Outer skin of a sorting vehicle. Datum: floor, vehicle centre; x forward, z up; sizes in mm.
- Below: rim, 500 disc with flats 416 apart, corners R30, top z 39.6.
- Supports: M4 posts at (±127, ±180), tops z 127.5.
- Behind the flat sides, to back them in a bump: hexagon pillars, 7 across flats, at (±63, ±199.6), tops z 67.
- Passing through: four hexagon posts, 13 across flats, at (±172, ±85); socket 8 x 13.5 at (202, 62).
- Lid from z 131, covering x ±186, y ±174, except its four corners, cut off straight from (±186, ±125) to (±135, ±174); battery and boards reach x ±146, y ±150, and must lift out with the skin in place.
- Tyres: y ±170, 35 wide, rising to z 126.
- Front: sensors 29 across, y ±32.5, z 92.
- Control cups: 63.3 x 36.3, z 83, ±34.5° off the nose; 200 N push on the left one.
- Rear: charging face, 80 x 66 visible, z 79.
- Light bands: z 40 to 60, round each corner from x ±90 to 25.5° off the ends.
- Indoors, bumps; lifted off for tyre changes.
- 400 a year.

For a skin half a metre across at 400 a year, an injection tool is hard to justify. Pressure forming in a hollow tool gives a crisp outside from a single-sided mould. ABS forms well and takes paint.

The nominal wall is 4 mm. The sides lean in 2 mm over 75 mm of height, so the shell releases, and a sloping shoulder with 6 mm radii leads to the top at z 130.

Only the outside comes from the tool, and formed sheet varies in thickness. So every inner face that something fits is routed. The top is cut to 2.5 mm at the four posts and at the socket. Over each tyre it is also cut to 2.5, with 45° flanks, which leaves about 1 mm at the closest in a shock. The lower edge is routed inside over a height of 28, for the lights and the pillars, which leaves 3.6 mm at the foot and about 2.9 at the top of that band.

The windows are cut after forming. A 304 x 316 opening in the top lies under the lid and lets battery and boards out with the shell in place.

The model, in CadQuery:

```python
"""Shell. Its origin is in the middle of its lower edge, 40 above the floor."""

from math import atan2, cos, pi, radians, sin, tan
import cadquery as cq

CLEAR = {2.5: 2.9, 3: 3.4, 4: 4.5, 5: 5.5, 6: 6.6}
BODY_R, BODY_HALF, CORNER_R = 250, 208, 30
BASE_Z, BASE_T = 16, 6
FLOOR = BASE_Z + BASE_T
RIM_H = 18
SHELL_Z, SHOULDER_Z, TOP_Z = FLOOR + RIM_H, 115, 130
SHELL_WALL, SHELL_DRAFT, SHOULDER_W, SHOULDER_R = 4, 2, 22, 6
LAND_T, POST_LAND_D, SOCKET_LAND = 2.5, 12.5, (16, 22, 5.5)  # the formed wall varies, so the top is routed to this thickness at posts and socket
TYRE_ROOM, TYRE_ROOM_FLANK, TYRE_ROOM_H = (40, 31, 11), 45, 10  # likewise over each tyre, which rises furthest in a shock
BAND_IN, BAND_H = 3.6, 28  # the lower edge is routed inside, for the lenses' lips and the pillars
TOP_SCREW_X, TOP_SCREW_Y = 127, 180
HATCH = (304, 316, 30)  # the lid covers it; battery and boards lie under it
LENS_H, LENS_X, LENS_ANGLE = 20, 90, 25.5
EYE_D, EYE_Y, EYE_Z = 30, 32.5, 92
POCKET_W, POCKET_H, POCKET_R, POCKET_Z, POCKET_ANGLE = 64, 37, 4, 83, 34.5
PORT_W, PORT_H, PORT_R, PORT_Z = 80, 66, 3, 79
DROP_X, DROP_Y, DROP_HOLE = 202, 62, (8.4, 13.9, 1.6)  # the socket's place and its hole
POST_X = 172
POST_Y = 85
POST_HOLE = 17
TRACK = 340


def four(x, y):
    """The corners of a centred rectangle."""
    return [(x, y), (-x, y), (-x, -y), (x, -y)]


def polar(r, angle):
    return (r * cos(radians(angle)), r * sin(radians(angle)))


def rounded(width, height, r, points=((0, 0),)):
    """A sketch of rounded rectangles, centred on the points."""
    return cq.Sketch().push(list(points)).rect(width, height).reset().vertices().fillet(r)


def level(z):
    """A workplane at height z that looks up."""
    return cq.Workplane("XY", origin=(0, 0, z))


def outline(inset, z=0):
    """The body's plan at height z, drawn in by inset."""
    plan = (
        cq.Sketch()
        .push([cq.Location((0, 0, 0), (0, 0, 1), 90)])
        .circle(BODY_R - inset)
        .reset()
        .rect(3 * BODY_R, 2 * (BODY_HALF - inset), mode="i")
        .reset()
        .vertices()
        .fillet(CORNER_R - inset)
        .reset()
    )
    return plan.val().Faces()[0].moved(cq.Location((0, 0, z)))


def hull(wall=0):
    """The shell as a solid, from its lower edge up; with wall, the room inside it."""
    slope = atan2(TOP_Z - SHOULDER_Z, SHOULDER_W - SHELL_DRAFT)
    sections = [
        outline(wall),
        outline(SHELL_DRAFT + wall, SHOULDER_Z - SHELL_Z - wall * tan(pi / 4 - slope / 2)),
        outline(SHOULDER_W + wall * tan(slope / 2), TOP_Z - SHELL_Z - wall),
    ]
    # spline sections give spline walls
    wires = [s.outerWire().transformGeometry(cq.Matrix()) for s in sections]
    return (
        cq.Workplane(obj=cq.Solid.makeLoft(wires, True))
        .edges()
        .filter(lambda e: e.BoundingBox().zlen < 0.01 and e.Center().z > 1)
        .fillet(SHOULDER_R - wall)
    )


def facing(angle, r, z):
    """A workplane that looks out of the body at this bearing."""
    return cq.Workplane(
        cq.Plane(origin=(*polar(r, angle), z), xDir=(*polar(1, angle + 90), 0), normal=(*polar(1, angle), 0))
    )


def lens_notch():
    """The plan of the notch for the front left lens."""
    return [(LENS_X, BODY_HALF - 20), (LENS_X + 40, BODY_HALF - 40), polar(BODY_R - 20, LENS_ANGLE),
            polar(BODY_R + 20, LENS_ANGLE), (BODY_R, BODY_HALF + 20), (LENS_X, BODY_HALF + 20)]


def under(z):
    """A workplane at height z that looks down."""
    return cq.Workplane(cq.Plane(origin=(0, 0, z), xDir=(1, 0, 0), normal=(0, 0, -1)))


band = cq.Solid.extrudeLinear(outline(BAND_IN), cq.Vector(0, 0, BAND_H))
shell = hull().cut(hull(SHELL_WALL)).cut(cq.Workplane(obj=band))

# lands for the posts and the socket, and room over the tyres
land_z = TOP_Z - SHELL_Z - LAND_T
shell = (
    shell
    .cut(level(land_z).pushPoints(four(TOP_SCREW_X, TOP_SCREW_Y)).circle(POST_LAND_D / 2).extrude(-2 * SHELL_WALL))
    .cut(level(land_z).placeSketch(rounded(*SOCKET_LAND, [(DROP_X, DROP_Y)])).extrude(-2 * SHELL_WALL))
)
for y in (-TRACK / 2, TRACK / 2):
    shell = shell.cut(
        under(land_z).placeSketch(rounded(*TYRE_ROOM, [(0, y)])).extrude(TYRE_ROOM_H, taper=-TYRE_ROOM_FLANK)
    )

# lenses
notches = (
    cq.Workplane("XY")
    .polyline(lens_notch())
    .close()
    .extrude(LENS_H)
    .mirror("XZ", union=True)
    .mirror("YZ", union=True)
)
shell = shell.cut(notches)

# pockets, port and eyes
for side in (1, -1):
    shell = shell.cut(
        facing(side * POCKET_ANGLE, BODY_R, POCKET_Z - SHELL_Z)
        .placeSketch(rounded(POCKET_W, POCKET_H, POCKET_R))
        .extrude(-15)
    )
shell = shell.cut(
    facing(180, BODY_R, PORT_Z - SHELL_Z).placeSketch(rounded(PORT_W, PORT_H, PORT_R)).extrude(-15)
)
shell = shell.cut(
    facing(0, BODY_R, EYE_Z - SHELL_Z).pushPoints([(EYE_Y, 0), (-EYE_Y, 0)]).circle(EYE_D / 2).extrude(-15)
)

# openings in the top
top_z = TOP_Z - SHELL_Z
shell = (
    shell
    .cut(level(top_z).pushPoints(four(TOP_SCREW_X, TOP_SCREW_Y)).circle(CLEAR[4] / 2).extrude(-2 * SHELL_WALL))
    .cut(level(top_z).pushPoints(four(POST_X, POST_Y)).circle(POST_HOLE / 2).extrude(-2 * SHELL_WALL))
    .cut(level(top_z).placeSketch(rounded(*HATCH)).extrude(-2 * SHELL_WALL))
    .cut(level(top_z).placeSketch(rounded(*DROP_HOLE, [(DROP_X, DROP_Y)])).extrude(-2 * SHELL_WALL))
)

result = shell
```
